- Running yarn must turn this wheel, so that a fixed Hall switch can tell when the yarn breaks or snags.
- Yarn: soft, up to 5 mm thick, up to 0.5 m/s, light pull.
- Datum: the axle's centre and the fixed plate that carries it.
- Axle: a brass sleeve 6 mm across and 6 mm long, between the plate and a cap.
- The switch looks out of the plate 9 mm from the centre, its tip 0.3 mm below the surface.
- It senses magnets 4 mm across and 2 mm thick.
- Posts that keep the yarn in stand at 18 mm radius.
- No oil; lint all round. 500 a year.

The wheel must start easily and run dry on brass, so it is turned from acetal rod, with a 6.1 mm bore on the 6 mm sleeve. It is 5.6 mm thick in a 6 mm gap, which leaves 0.4 mm of end play in all.

At 34 mm across it stays 1 mm inside the posts. The groove's floor is 25 mm across, so the yarn has 5.5 mm between floor and posts. The groove is 4 mm wide between 0.8 mm rims, narrower than the thickest yarn. Soft yarn squeezes in and grips the flanks.

Two pockets, 3.9 mm across and 2 mm deep, hold pressed-in magnets at 9 mm radius on the side toward the plate. With 0.2 mm under the wheel, the switch sees them across 0.5 mm. Two opposite magnets keep the wheel balanced. Both go in with the same pole toward the plate, the one that trips the switch; it may miss a magnet that is turned over. At 0.5 m/s it turns about 6 times a second and passes some 13 magnets, enough to notice a stop quickly.

The part in CadQuery (millimetres):

```python
"""Pulse wheel. The running yarn turns it; its magnets tell of a break or a snag.
The axle runs along z; z = 0 is the wheel's face toward the plate, 0.2 mm off the plate in the middle of its end play."""

import cadquery as cq

RIGHT, LEFT = 1, -1
SIDES = (RIGHT, LEFT)
MAGNET_R = 9
GUIDE_GAP = 6
PULSE_WHEEL_D, PULSE_GROOVE_D, PULSE_AXLE = 34, 25, 6  # takes yarn of 5

PULSE_WHEEL_T = GUIDE_GAP - 0.4
PULSE_WHEEL = [(PULSE_WHEEL_D / 2, 0), (PULSE_WHEEL_D / 2, 0.8), (PULSE_GROOVE_D / 2, 0.8), (PULSE_GROOVE_D / 2, PULSE_WHEEL_T - 0.8),
               (PULSE_WHEEL_D / 2, PULSE_WHEEL_T - 0.8), (PULSE_WHEEL_D / 2, PULSE_WHEEL_T)]
PULSE_WHEEL_BORE = PULSE_AXLE + 0.1
MAGNET_HOLES = [(way * MAGNET_R, 0) for way in SIDES]

wheel = (
    cq.Workplane("XZ")
    .polyline([*PULSE_WHEEL, (PULSE_WHEEL_BORE / 2, PULSE_WHEEL_T), (PULSE_WHEEL_BORE / 2, 0)])
    .close()
    .revolve(360, (0, 0, 0), (0, 1, 0))
)
magnet_pockets = cq.Workplane("XY").pushPoints(MAGNET_HOLES).circle(3.9 / 2).extrude(2)

result = wheel.cut(magnet_pockets)
```
